- The load-bearing core of a gesturing robot arm. Datum: the shoulder axis, with x along the arm to the hand's tip at 285 mm.
- A clutch grips it between friction discs of 32 mm; a 14.9 mm shaft centres it.
- It swings from 20° back to 70° forward of hanging. A fixed lug above the axis, 14 mm wide and from 17 to 24 mm radius, must stop it 5° past either end.
- One face carries an arc magnet, 17.25 to 23.75 mm radius, 116° long, opposite the lug's room.
- Plastic half-shells clamp it from both sides with M4 screws at x = 60, 140, 198 and 246. Inside them it may be 60 mm wide.
- Load: 50 N at the hand's tip in any direction.
- The same piece should serve left and right.
- 600 a year.

A sideways pull decides the thickness. 50 N at 285 mm is 14.3 N·m. On a flat bar of 44 x 6.35 mm that gives 48 MPa and about 6 mm of give at the tip, well within 6061-T6. In the swing direction the bar stands on edge and is far stronger.

A flat plate needs only laser cutting. The 15 mm bore is reamed afterwards, because it centres the arm on the shaft and turns there when the clutch slips.

The shoulder end grows to a 56 mm hub, which backs the whole magnet. A notch in it gives the lug its 100° of swing. The notch stops at 16.5 mm radius: 0.5 mm inside the lug, yet outside the 16 mm that the friction discs need. At the stop, 14.3 N·m becomes about 700 N on the notch's edge, or 16 MPa.

Four 4.5 mm holes take the shells' screws. Both faces are alike, so the magnet's side alone makes a left or right arm.

CAD program (build123d, mm):

```python
"""Arm spine. Runs along +x from the shoulder. The housing's lug stands in the notch of its hub."""

import math
from build123d import *

CLEAR = {3: 3.4, 4: 4.5, 5: 5.5, 6: 6.6, 10: 10.5}
ARM_RANGE = (-20, 70)
ARM_SCREWS, HAND_SCREWS = (-60, -140), (198, 246)
SPINE_HUB, SPINE_W, SPINE_T, LUG_W, LUG_BORE, OVERTRAVEL = 56, 44, 6.35, 14, 34, 5


def spot(at, out=(0, 0, 1), across=None):
    """A place on a face, with z pointing out of it."""
    return Location(Plane(at, x_dir=across, z_dir=out))


def flat(points, z=0, up=1):
    """Places on a level face."""
    return [spot((x, y, z), (0, 0, up), (1, 0, 0)) for x, y in points]


def polar(r, angle, centre=(0, 0)):
    return centre[0] + r * math.cos(math.radians(angle)), centre[1] + r * math.sin(math.radians(angle))


def holes(d, depth, places):
    """Round holes that go in from the places."""
    with Locations(*places):
        Cylinder(d / 2, depth, align=(Align.CENTER, Align.CENTER, Align.MAX), mode=Mode.SUBTRACT)


middle, half = 180 + sum(ARM_RANGE) / 2, (ARM_RANGE[1] - ARM_RANGE[0]) / 2 + OVERTRAVEL
apex = polar(-LUG_W / 2 / math.sin(math.radians(half)), middle)
with BuildSketch() as notch:
    Polygon(apex, *(polar(SPINE_HUB, middle + k * half, apex) for k in (-1, 0, 1)), align=None)
    Circle(LUG_BORE / 2 - 0.5, mode=Mode.SUBTRACT)
with BuildPart() as spine:
    with BuildSketch(Plane.XY.offset(-SPINE_T / 2)) as outline:
        Circle(SPINE_HUB / 2)
        with Locations((HAND_SCREWS[-1] / 2, 0)):
            SlotCenterToCenter(HAND_SCREWS[-1], SPINE_W)
        fillet(outline.vertices().filter_by_position(Axis.X, 10, SPINE_HUB / 2), 20)
        Circle(7.5, mode=Mode.SUBTRACT)
        add(notch.sketch, mode=Mode.SUBTRACT)
    extrude(amount=SPINE_T)
    holes(CLEAR[4], SPINE_T, flat([(abs(s), 0) for s in ARM_SCREWS + HAND_SCREWS], SPINE_T / 2))

result = spine.part
```
